- In a toy dog's lower jaw, this part carries three sprung contacts that read a 20 g toy bone, and guides the bone onto them.
- Datum: the middle contact's rivet, at the level of the jaw's seats; x forward.
- Contacts: 4 mm wide, 0.15 mm thick, 6 mm apart, on 2 mm rivets that grip 1.8 mm in all. Their crests stand about 13 mm ahead and 8.5 mm up, and are pressed down by 1 mm.
- Jaw: two bosses for 2.2 mm screws at x = -7, 9.5 mm either side; a rib at x = 15.5.
- A spring's leg lifts from below with 2 N, from behind up to x = -7.5.
- Bone: 9 mm thick, rising about 18 degrees to the front; three stud heads, 3.5 mm across and 6 mm apart, in a 21 x 9 mm pocket, 1.3 mm deep, whose mouth they stay 0.1 mm inside. Its edge lies 4.5 mm behind them, outside a round bulge of 17 mm radius that is 25 mm wide at this edge.
- Room: 40 mm wide at the rivets, 25 mm at x = 18.5; 12.3 mm high under the palate when the mouth is shut.
- 100,000 a year.

The jaw's seats, the rivets and the spring all call for a flat plate, so this is a plate of 31 x 32 mm with everything else standing on top. It is moulded in ABS and drawn straight up. The plate is 1.65 mm thick: with a 0.15 mm contact it fills the rivets' 1.8 mm grip.

Bare contacts would be bent flat by the first finger. Four ribs, 1.3 mm thick at their crest, stand between and beside them up to 6.7 mm. A pressed crest is still at 7.5 mm, so the ribs don't keep the bone off it.

Two posts, 3.2 mm thick and 11.9 mm high, stand 13.3 mm either side. They leave 23.4 mm between them. The bone's round bulge is 25 mm wide at the edge, but only about 22 mm level with the posts' middles, so its end passes between them. Slantwise it is close: when the bone is home, each post's middle is 13.3 mm beside and 13.1 mm behind the bulge's, so 18.7 mm from it, and the two radii take up 17 + 1.6 = 18.6 mm. The bone's edges stop against the posts, which brings the studs over the crests. A bulge moulded 0.1 mm too large in radius would touch first, but stop the bone less than 0.1 mm sooner. The two inner ribs rise further, to 8.9 mm, and enter the bone's pocket. They are 1.5 mm thick there, and the gap between two stud heads is 2.5 mm, so they pass between the studs and keep the bone from sliding out forward.

The part in build123d (millimetres):

```python
"""Tongue. The plate in the jaw. Here x runs backward, with the middle rivet at x = -74.5; z is up from the jaw's seats. Its ribs guard the three contacts. The bone is pushed in until the corners beside its bulge meet two posts, and the inner ribs then key into its pocket."""

import math
from collections import namedtuple
from build123d import *

LEFT, RIGHT = 1, -1
SIDES = (LEFT, RIGHT)
RIB = 1.3
DRAFT = 0.6
FAR = 60
SLOPE = math.tan(math.radians(DRAFT))
Screw = namedtuple("Screw", "d pilot clear recess boss")
SMALL = Screw(2.2, 1.75, 2.4, 4.6, 4.4)
PIN = 2.0
RIVET_GRIP = 1.8
RIVET_HOLE = 2.1
TONGUE_X = (-93, -62)
TONGUE_SCREW = (-67.5, 9.5)
STUD_X = -74.5
STUD_PITCH = 6
LEAF_T = 0.15
GUARD = (-88, 6.7)
TONGUE_T, TONGUE_W = RIVET_GRIP - LEAF_T, 32
BONE_STOP, BONE_STOP_D, BONE_STOP_H = (-80.4, 13.3), 3.2, 11.9  # two posts on the tongue
BONE_KEY = [(-92.3, 1), (-83.8, 1), (-83.8, 5.9), (-85.2, 7.6), (-90.2, 8.9), (-92.3, 7.4)]  # the ribs that rise into the bone's pocket


def post(at, d, tip, root):
    """A boss or a cored hole along z: d across at its tip, with draft toward its root."""
    return Solid.make_cone(d / 2, d / 2 + abs(root - tip) * SLOPE, abs(root - tip), Plane((*at, tip), z_dir=(0, 0, root - tip)))


def rib(a, b, thick, tip, root):
    """A rib from a to b: so thick at its tip, with draft toward its root."""
    plane = Plane(((a[0] + b[0]) / 2, (a[1] + b[1]) / 2, 0), (b[0] - a[0], b[1] - a[1], 0), (0, 0, 1))
    grow = 2 * abs(root - tip) * SLOPE
    return Solid.make_loft([Wire.make_rect(math.dist(a, b) + g, thick + g, plane.offset(z)) for z, g in ((tip, 0), (root, grow))], ruled=True)


def pin(at, z0, z1, d=PIN - 0.05):
    """A locating pin from z0 to its pointed tip at z1."""
    way, lead = math.copysign(1, z1 - z0), 0.8 if d > 3 else 0.4
    return post(at, d, z1 - way * lead, z0).fuse(Solid.make_cone(d / 2, d / 2 - 0.75 * lead, lead, Plane((*at, z1 - way * lead), z_dir=(0, 0, way))))


(crest, height), lines = GUARD, [(k + 0.5) * STUD_PITCH for k in (-2, -1, 0, 1)]
with BuildPart() as guards:
    with BuildSketch(Plane.XZ):
        Polygon((crest - 2.5, 1), (STUD_X - 1, 1), (STUD_X - 1, TONGUE_T + 1), (crest, height), (crest - 1.5, height), align=None)
    extrude(amount=FAR, both=True)
    add(Compound([rib((TONGUE_X[0], y), (STUD_X, y), RIB, height + 1, 0) for y in lines]), mode=Mode.INTERSECT)
with BuildPart() as keys:
    with BuildSketch(Plane.XZ):
        Polygon(*BONE_KEY, align=None)
    extrude(amount=FAR, both=True)
    add(Compound([rib((TONGUE_X[0], y), (STUD_X, y), RIB + 0.1, BONE_STOP_H, 0) for y in lines[1:3]]), mode=Mode.INTERSECT)
with BuildPart() as tongue:
    with BuildSketch():
        with Locations((sum(TONGUE_X) / 2, 0)):
            RectangleRounded(TONGUE_X[1] - TONGUE_X[0], TONGUE_W, 9)
        with Locations([(STUD_X, k * STUD_PITCH) for k in (-1, 0, 1)]):
            Circle(RIVET_HOLE / 2, mode=Mode.SUBTRACT)
        with Locations([(TONGUE_SCREW[0], s * TONGUE_SCREW[1]) for s in SIDES]):
            Circle(SMALL.clear / 2, mode=Mode.SUBTRACT)
    extrude(amount=TONGUE_T)
    add([guards.part, keys.part, *(pin((BONE_STOP[0], s * BONE_STOP[1]), 1, BONE_STOP_H, BONE_STOP_D) for s in SIDES)])

result = tongue.part
```
